Two of these hang from a drone's body plate, one on each side of its battery, and anchor the strap that holds the pack in. Positions are from the pack's side, its rear face and the plate's underside.

- Two M4 studs in the plate, 19 mm outboard of the pack's side, 14 mm apart fore and aft; their midpoint is 23 mm ahead of the rear face.
- Strap: 25 mm wide and 1.2 mm thick, ending in a sewn loop. Its middle is 26.5 mm below the plate.
- Pull: 175 N, rearward and 27° inward.
- The pack slides past in daily use and must clear the loop by at least 1 mm.
- A leg's fitting begins 18 mm ahead of the studs' midpoint.
- The webbing must not chafe. Wet, dusty service.

600 a year, preferably one design for both sides.

The strap needs a bar to loop round, close to the pack but clear of it. I bend an angle from 3 mm 5052-H32 sheet, with its face 3 mm from the pack; the webbing's thickness leaves 1.8 mm.

A slot 27 mm high takes the 25 mm strap. It is 10 mm wide and leaves an 8 mm bar on each side, so the same ear works left or right. Tumbling rounds the slot's edges for the webbing.

The inward part of the pull, 79 N, bends the hanging leg: 79 × 26.5 / 39 mm³ = 54 MPa at its root, against a yield of 193 MPa. Stress is higher at the slot's ends and beside the nuts, so I want a pull test on the first pieces.

The ear is 26 mm wide, which stays clear of the leg's fitting, and 47 mm deep, which leaves 7 mm of metal under the slot.

The part in build123d (millimetres):

```python
"""Strap ear. It stands beside the pack's way in; the strap is sewn round the bar behind its slot."""

from build123d import *

ANGLE_T, ANGLE_R, ANGLE_FOOT, ANGLE_HOLE_X, ANGLE_CORNER = 3, 4, 24, 16, 3
ANGLE_CLEAR = 4.5
STRAP_EAR = (26, 47, 14)
STRAP_SLOT = (10, 27, 1)
STRAP_DROP = 26.5


def plate_angle(width, depth, pitch):
    """Its foot lies under z = 0, the plate's underside, and runs toward +x; its leg hangs down, with the face toward the pack at x = 0. The studs' midpoint is at y = 0."""
    with BuildPart() as angle:
        with BuildSketch(Plane.XZ) as section:
            Polygon((0, 0), (0, -depth), (ANGLE_T, -depth), (ANGLE_T, -ANGLE_T), (ANGLE_FOOT, -ANGLE_T), (ANGLE_FOOT, 0), align=None)
            fillet(section.vertices().sort_by_distance((ANGLE_T, -ANGLE_T, 0))[0], ANGLE_R)
            fillet(section.vertices().sort_by_distance((0, 0, 0))[0], ANGLE_R + ANGLE_T)
        extrude(amount=width / 2, both=True)
        fillet(angle.edges().filter_by(Axis.Z).group_by(Axis.X)[-1] + angle.edges().filter_by(Axis.X).group_by(Axis.Z)[0], ANGLE_CORNER)
        with Locations((ANGLE_HOLE_X, 0, 0)), GridLocations(0, pitch, 1, 2):
            Hole(ANGLE_CLEAR / 2)
    return angle.part


angle = plate_angle(*STRAP_EAR)
with BuildPart() as ear:
    add(angle)
    with BuildSketch(Plane.YZ), Locations((0, -STRAP_DROP)):
        RectangleRounded(*STRAP_SLOT)
    extrude(amount=ANGLE_T, mode=Mode.SUBTRACT)

result = ear.part
```
